Rear suspension arm for a 70 kg patrol robot, 200 a year, half for each side. Positions are from the pivot: along the arm, then up.

- **Pivot (0, 0):** 25 mm shaft in two flanged bushes, 28 mm outside and 15 mm deep, flanges 35 × 1.5. Fixed faces beside them are 47.5 mm apart.
- **Axle (120, −15):** 20 mm, its shoulder on the arm's outer face, with a downward flat 8 mm below its centre. A plate 42 wide and 52 long is pulled up against the flat by four M6 screws, ±12 across and ±17 along.
- **Damper eye (72, −9):** 20 mm outside, 15.6 wide, on an 8 × 40 pin. Its 38 mm spring collar starts 22 mm above the eye.

The arm swings 7° each way. A kerb puts 4.3 kN on the wheel, along the arm and 110 mm outboard of its middle. Wet roads.

The kerb load acts 110 mm to one side, so it bends the arm sideways with 473 N m. Width resists that best: 44 mm is what the fixed faces leave after the bush flanges and 0.5 mm of play. Even if the 10 mm of metal over the axle bore took everything, the sideways bending would stress it to 473,000 / (10 × 44² / 6) = 147 MPa. The 4.3 kN itself adds 4,300 / (10 × 44) = 10 MPa and, because it acts at the axle, 15 mm below the middle of that metal, another 4,300 × 15 / (44 × 10² / 6) = 88 MPa. That makes 245 MPa. 6061-T6 typically yields near 275 but is guaranteed only 240, so the arm as drawn isn't sure to survive the kerb. Its top must rise from 5 to 8 mm above the pivot. With 13 mm over the bore, and the axle 16.5 mm below its middle, the same sum gives 113 + 8 + 57 = 178 MPa, and the spring collar still clears the top by about 2 mm at full swing. The arm is milled from flat bar and anodised.

The damper's eye sits in a pocket 16.4 wide and 36 long, between cheeks of 13.8 mm that hold the pin. The pocket goes right through, so water and grit fall out. The top is only 5 mm above the pivot there, 8 mm below the spring collar.

The underside cuts into the axle bore and stops 0.5 mm short of the flat. The plate therefore presses on the axle before it meets the arm. The arm is the same on both faces, so one piece serves left and right.

The part in build123d (millimetres):

```python
"""Swing arm."""

from build123d import *

AXLE_D = 20
AXLE_FLAT = 8
ARM_W = 44
ARM_BOSS_R = 21
ARM_NOSE = 26
AXLE_DROP = 15
EYE_DROP = 9
REAR_ARM = (120, 72, 5)
CLAMP_SCREWS = (12, 17)
CLAMP_GAP = 0.5
BUSH_D = 28
EYE_PIN = 8
JOURNAL_L = 16
EYE_POCKET = 36
PRESS = 0.02
PITCH = {2: 0.4, 2.5: 0.45, 3: 0.5, 4: 0.7, 5: 0.8, 6: 1, 8: 1.25}
DOWN = (Align.CENTER, Align.CENTER, Align.MAX)
X = Vector(1, 0, 0)


def corners(a, b, x=0, y=0):
    return [(x + i * a, y + j * b) for i in (-1, 1) for j in (-1, 1)]


def facing(point, normal, x_dir=None):
    """A place whose z points along the normal."""
    return Plane(point, x_dir=x_dir, z_dir=normal).location


def outline(points, plane=Plane.XY, grow=0):
    """A sketch through corner points. A third number rounds that corner, or chamfers it if negative."""
    with BuildSketch() as sketch:
        Polygon(*[p[:2] for p in points], align=None)
        for u, v, size in (p for p in points if len(p) == 3):
            corner = sketch.vertices().sort_by_distance((u, v))[0]
            fillet(corner, size) if size > 0 else chamfer(corner, -size)
        if grow:
            offset(amount=grow, kind=Kind.INTERSECTION)
    return plane * sketch.sketch


def slab(points, plane, start, end, grow=0, mode=Mode.ADD):
    extrude(outline(points, plane.offset(start), grow), end - start, dir=plane.z_dir, mode=mode)


def on(z, points):
    return [Pos(x, y, z) for x, y in points]


def drill(places, d, depth):
    """Holes that go down the z of each place."""
    with Locations(*places):
        Cylinder(d / 2, depth, align=DOWN, mode=Mode.SUBTRACT)


def tap(places, d, depth):
    """Blind threads, drilled two and a half pitches deeper."""
    drill(places, d, depth)
    drill(places, d - PITCH[d], depth + 2.5 * PITCH[d])


def window(place, w, h, r, depth, mode=Mode.SUBTRACT):
    """A rounded rectangle, taken down the z of its place."""
    with BuildSketch() as sketch:
        RectangleRounded(w, h, r) if 2 * r < min(w, h) else SlotOverall(max(w, h), min(w, h), rotation=90 * (h > w))
    extrude(place * sketch.sketch, -depth, mode=mode)


ARM_UNDER = -AXLE_DROP - AXLE_FLAT + CLAMP_GAP


def clamp_holes(sizes):
    return on(ARM_UNDER, corners(*CLAMP_SCREWS, 0, sizes[0]))


sizes = REAR_ARM

axle, eye, top = sizes
end = axle + ARM_NOSE
with BuildPart() as arm:
    slab([(-ARM_BOSS_R, ARM_UNDER, 19), (end, ARM_UNDER), (end, top, 10), (45, top, 30), (12, ARM_BOSS_R, 19), (-ARM_BOSS_R, ARM_BOSS_R, 19)], Plane.YZ, -ARM_W / 2, ARM_W / 2)
    drill([facing((ARM_W / 2, 0, 0), X)], BUSH_D, ARM_W)
    drill([facing((ARM_W / 2, axle, -AXLE_DROP), X)], AXLE_D, ARM_W)
    drill([facing((ARM_W / 2, eye, -EYE_DROP), X)], EYE_PIN - PRESS, ARM_W)
    window(Pos(0, eye, ARM_BOSS_R), JOURNAL_L + 0.4, EYE_POCKET, 5.5, ARM_BOSS_R - ARM_UNDER)
    tap([place * Rot(180, 0, 0) for place in clamp_holes(sizes)], 6, 15.5)

result = arm.part
```
